We need the upright that carries a rail cart's main beam down to a wheel bearing at the control end. Take the centre of its foot as datum. It stands on a steel bearing plate 60 mm wide across the track and much longer along it. The beam is also 60 wide, but its corners are rounded to 10 mm, so its underside, 243.3 above, is flat over only the middle 40.

Toward the cart's middle, a switchgear plate lies against the upright, 30 from the datum. Two of its M5 screws sit on the upright's centreline, 71.3 and 151.3 up. On the inboard side a cross tie ends 30 from the datum, between 223 and 243 up. Outboard, the back of the wheel turns 36 from the datum.

The upright carries 9.1 kN downward, and 5 kN along the track, acting 59 below the datum, when the cart hits its end stops. Beam, plate and tie are mild steel and never come apart. Dry, dusty hall; 80 a year.

The neighbours ask for flat faces 30 mm from the centre on two sides, and the beam and plate are both 60 wide. A 60 × 60 × 5 square tube in S235 gives all of that from one saw cut at 243.3 mm, and it welds to its mild steel neighbours. It leaves 6 mm to the wheel's back. Its two side walls stand under the beam's rounded corners, where the gap opens from 1.3 mm at the wall's inside to 10 mm at its outside; the weld must fill this groove.

The vertical load is small: 9,100 N over 1,036 mm² is 9 MPa. The end-stop case governs. Taken as a plain cantilever, 5,000 × (243 + 59) / 16,800 gives 90 MPa, well under half of the steel's yield strength.

The 5 mm wall also holds the switchgear screws directly. Two M5 threads are tapped through the one wall that faces the plate, 80 mm apart, with no nuts to reach inside a closed tube. They are masked when the welded frame is painted.

CAD program (build123d, mm):

```python
"""Front leg."""

from build123d import *

WHEEL_D = 200
FLANGE_H = 15
RAIL_Z = FLANGE_H  # top of the rails, on which the treads run
AXLE_Z = RAIL_Z + WHEEL_D / 2
DECK_T = 8
DECK_Z = RAIL_Z + 530
BAR_TOP = DECK_Z - DECK_T
UCP_H = 57.2  # shaft height
BAR_T = 20
TUBE, BEAM_H, TUBE_WALL, TUBE_R = 60, 80, 5, 10  # legs 60 x 60 x 5, beams 80 x 60 x 5
SHIM_T = 1.5  # picked from 0.5 to 2.5, so that all four wheels bear on level rails
BEAM_TOP = BAR_TOP - BAR_T
PLATE_Z = AXLE_Z + UCP_H + SHIM_T  # underside of the bearing plates
LEG_FOOT = PLATE_Z + BAR_T
LEG_L = BEAM_TOP - BEAM_H - LEG_FOOT
POWER_Z = RAIL_Z + 290
POWER_PITCH = 80
PX = (1, 0, 0)
UP = (0, 0, 1)


def at(x, y, z, way=UP):
    """A place whose z axis points along way; on an upright face its y axis points up."""
    return Plane((x, y, z), x_dir=(-way[1], way[0], 0) if way[2] == 0 else PX, z_dir=way).location


def make_rear_leg():
    with BuildPart() as leg:
        with BuildSketch():
            RectangleRounded(TUBE, TUBE, TUBE_R)
            RectangleRounded(TUBE - 2 * TUBE_WALL, TUBE - 2 * TUBE_WALL, TUBE_R - TUBE_WALL, mode=Mode.SUBTRACT)
        extrude(amount=LEG_L)
    return leg.part


with BuildPart() as leg:
    add(make_rear_leg())
    with Locations(at(TUBE / 2, 0, POWER_Z - LEG_FOOT, PX)), GridLocations(0, POWER_PITCH, 1, 2):
        Hole(2.5, 2 * TUBE_WALL)  # M5, for the power plate

result = leg.part
```
